- The shaft of a balancing spring in a prosthetic forearm: the spring turns it, and it winds a belt that helps to lift the arm.
- Places along the axis, from the frame's middle: bearings with 4 mm bores, their inner faces at -23 and +23.
- Belt: 6 × 0.5 mm, centred at -12, winding at radius 10; its end must be held.
- Spiral spring: from 4.5 to 21.5, for a 6 mm arbor, with an inner hook 0.5 mm thick that reaches to 1.4 mm from the axis.
- The spring's casing turns on the arbor from -2.5 to 4.2, with a 6 mm bore.
- Damper rotor: from -33 to -28, with a 4 mm D-shaped bore, flat 1.5 mm from the axis.
- Torque: up to 1.15 N m, where the spring slips. Belt pull: 112 N.
- Sweat may reach it. 150 a year.

Everything on this shaft shares one axis, so arbor, belt drum and journals are turned as one piece. 303 stainless cuts cleanly and resists rust.

The 4 mm ends run in the bearings, with shoulders at ±22.9 that leave 0.1 mm of float on each side. The longer end carries the damper's flat. The drum is 20 mm across and 8 mm wide for the 6 mm belt. A flat 7.2 mm from the axis, with an M3 thread, lets a washer clamp the belt's end with the screw's head close to the drum's round. The flat's edges are rounded so that they don't cut the belt.

A 12 mm shoulder at -2.6 keeps the casing in place. A slot 1.5 mm wide and 1.8 mm deep takes the spring's hook. Counting only a round core of 4.2 mm beside the slot, 1.15 N m gives about 80 MPa in torsion, which the steel bears unhardened.

CAD program (build123d, mm):

```python
"""Spring arbor. The balancer's driven disc, with the arbor that the spiral spring hooks into."""

import math
from build123d import *

PITCH = {2: 0.4, 2.5: 0.45, 3: 0.5, 4: 0.7, 6: 1}
RUNNING = 0.03
PLATE_IN = 24
PLATE_OUT = 28
PINION = 12
STAGES = [(0.5, 44, 78), (0.6, 42, -8), (0.8, 42, 65)]  # module, teeth of the wheel, direction from wheel to pinion
CAM_AT = (62, -22.4)
SPRING_AT = (95, -21.5)
STRAP_BEND = 1.5
BELT_Y = -12
BELT_FLAT = 7.2
ARBOR_D = 6
DRIVEN_R = 10
CASING = (2.5, 22.5)
SPIRAL = (4.5, 21.5)
BEARINGS = {"F684": (4, 9, 4, 10.3, 1), "F686": (6, 13, 5, 15, 1.1), "F606": (6, 17, 6, 19, 1.2), "F688": (8, 16, 5, 18, 1.1), "F694": (4, 11, 4, 12.5, 1),
            "6803": (17, 26, 5), "6806": (30, 42, 7)}  # bore, outside, width, the flange's diameter and thickness
END_FLOAT = 0.1  # at each end of a shaft


def sin(degrees):
    return math.sin(math.radians(degrees))


def cos(degrees):
    return math.cos(math.radians(degrees))


def polar(length, degrees):
    """A step in the side plane, turned from +x toward +z."""
    return Vector(length * cos(degrees), 0, length * sin(degrees))


def flat(x, z, y=0.0):
    """A place that is given in the side plane."""
    return Vector(x, y, z)


SUBTRACT, INTERSECT = Mode.SUBTRACT, Mode.INTERSECT


def block(x, y, z, mode=Mode.ADD):
    """A box between two values on each axis."""
    return add(Solid.make_box(*(abs(b - a) for a, b in (x, y, z)), Plane((min(x), min(y), min(z)))), mode=mode)


def rod(d, at, way, length, mode=Mode.ADD):
    return add(Solid.make_cylinder(d / 2, length, Plane(Vector(at), z_dir=Vector(way))), mode=mode)


def turned(start, outside, inside=(), edge=0.3):
    """Revolves a profile that begins at z = start. A step is (diameter, up to z) or a cone (diameter, up to z, diameter there); square outer corners are chamfered."""
    def line(steps):
        levels = [start, *(step[1] for step in steps)]
        return [(r / 2, z) for (d, _, *to), a, b in zip(steps, levels, levels[1:]) for r, z in ((d, a), ((to or [d])[0], b))]

    points = line(outside) + line(inside or [(0, outside[-1][1])])[::-1]
    points = [Vector(r, 0, z) for k, (r, z) in enumerate(points) if (r, z) != points[k - 1]]
    outline = []
    for before, here, after in zip(points[-1:] + points, points, points[1:] + points[:1]):
        a, b = before - here, after - here
        broken = edge and here.X > 0 and min(a.length, b.length) > 1.6 * edge and a.normalized().cross(b.normalized()).Y > 0.99
        outline += [here + a.normalized() * edge, here + b.normalized() * edge] if broken else [here]
    revolve(Face(Wire.make_polygon(outline)), Axis.Z)


def hole(at, along, d, depth, **more):
    """A drilled hole; more: countersink or ream, as a diameter, or a flat floor. Without depth it is only the countersink."""
    return dict(at=tuple(at), along=tuple(along), d=d, depth=depth, **more)


def tapped(at, along, size, depth):
    return hole(at, along, round(size - PITCH[size], 2), depth + 2.5 * PITCH[size], tap=size, tap_depth=depth)


def drill(holes):
    """Cuts the holes; threads are plain, at their major diameter."""
    for h in holes:
        mouth = Plane(h["at"], z_dir=h["along"])
        if h["depth"]:
            rod(h.get("ream", h["d"]), h["at"], h["along"], h["depth"], SUBTRACT)
        if "tap" in h:
            rod(h["tap"], h["at"], h["along"], h["tap_depth"], SUBTRACT)
        if "countersink" in h:
            add(Solid.make_cone(h["countersink"] / 2 + 1, 0, h["countersink"] / 2 + 1, mouth.offset(-1)), mode=SUBTRACT)


Y = Vector(0, 1, 0)
CENTRES = [module * (PINION + count) / 2 for module, count, _ in STAGES]
CAM_AXIS = flat(*CAM_AT)
SPRING_AXIS = flat(*SPRING_AT)
SECOND_AXIS = CAM_AXIS + polar(CENTRES[2], STAGES[2][2])
FIRST_AXIS = SECOND_AXIS + polar(CENTRES[1], STAGES[1][2])
TRACTION_AXIS = FIRST_AXIS + polar(CENTRES[0], STAGES[0][2])
SHAFTS = [(TRACTION_AXIS, "F694", "F694"), (FIRST_AXIS, "F684", "F684"), (SPRING_AXIS, "F684", "F684"), (SECOND_AXIS, "F686", "F606"), (CAM_AXIS, "F688", "F688")]  # inner and outer bearing
RING_FACE = {name: PLATE_IN - BEARINGS[name][4] for _, *names in SHAFTS for name in names}
SHOULDER = RING_FACE["F684"] - END_FLOAT


def keyseat(d, width, depth, start, end):
    with BuildSketch(Plane.YZ.offset(d / 2)) as seat:
        with Locations((0, (start + end) / 2)):
            SlotOverall(end - start, width, rotation=90)
    extrude(seat.sketch, -depth, mode=SUBTRACT)


ARBOR_HOLES = [tapped((0, BELT_FLAT, BELT_Y), -Y, 3, 5.5)]
DAMPER_END, HOOK_SLOT = -33, (1.5, 1.8)

with BuildPart() as arbor:
    turned(DAMPER_END, [(4, -SHOULDER), (5.4, BELT_Y - 4), (2 * DRIVEN_R, BELT_Y + 4), (12, -CASING[0] - 0.1), (ARBOR_D - RUNNING, CASING[1]), (5.4, SHOULDER), (4, 27)], edge=0.2)
    keyseat(ARBOR_D, *HOOK_SLOT, SPIRAL[0] - 0.8, SPIRAL[1] + 0.8)
    block((1.5, 3), (-3, 3), (DAMPER_END, -PLATE_OUT), SUBTRACT)
    with BuildSketch(Plane.XY.offset(BELT_Y)) as drum:
        Circle(DRIVEN_R + 0.01)
        with Locations((0, BELT_FLAT - DRIVEN_R)):
            Rectangle(3 * DRIVEN_R, 2 * DRIVEN_R, mode=INTERSECT)
        fillet([v for v in vertices() if v.Y > 1], STRAP_BEND + 0.05)
    extrude(drum.sketch, 50, both=True, mode=INTERSECT)
    drill(ARBOR_HOLES)

result = arbor.part
```
